Under the elbow of a palletizer's forearm, a round hatch of 170 mm diameter gives access to the screws that hold the arm to its reducer. It needs a cover that keeps flour and fertilizer dust out of the arm and comes off with simple tools. The arm's flat underside has six M5 threads, evenly spaced on a 192 mm circle round the hatch, and is 260 mm wide there. Each machine has one, which makes 100 a year.

The cover hangs from its screws and carries only itself, so 2 mm S235 sheet will do. It is laser cut, tumbled to take the edges off, and painted with the arm's colour.

A plain disc needs no particular position beyond its hole pattern, which repeats every 60 degrees. At 210 mm diameter it overlaps the hatch by 20 mm all round, with the screw circle near the middle of that ring: 11 mm from the hatch's edge and 9 mm from the rim. It stays 25 mm inside the arm's sides.

The holes are 5.5 mm for M5, so that someone working overhead can start all six screws before tightening any.

The part in CadQuery (millimetres):

```python
"""Hub cover."""

import cadquery as cq

CLEAR = {3: 3.4, 4: 4.5, 5: 5.5, 6: 6.6, 8: 9, 10: 11, 12: 13.5, 16: 17.5}
COVER_T = 2
ARM_COVER = 210

result = (
    cq.Workplane("XY")
    .circle(ARM_COVER / 2)
    .extrude(COVER_T)
    .faces(">Z")
    .workplane(origin=(0, 0, COVER_T))
    .polarArray(192 / 2, 0, 360, 6)
    .hole(CLEAR[5])
)
```
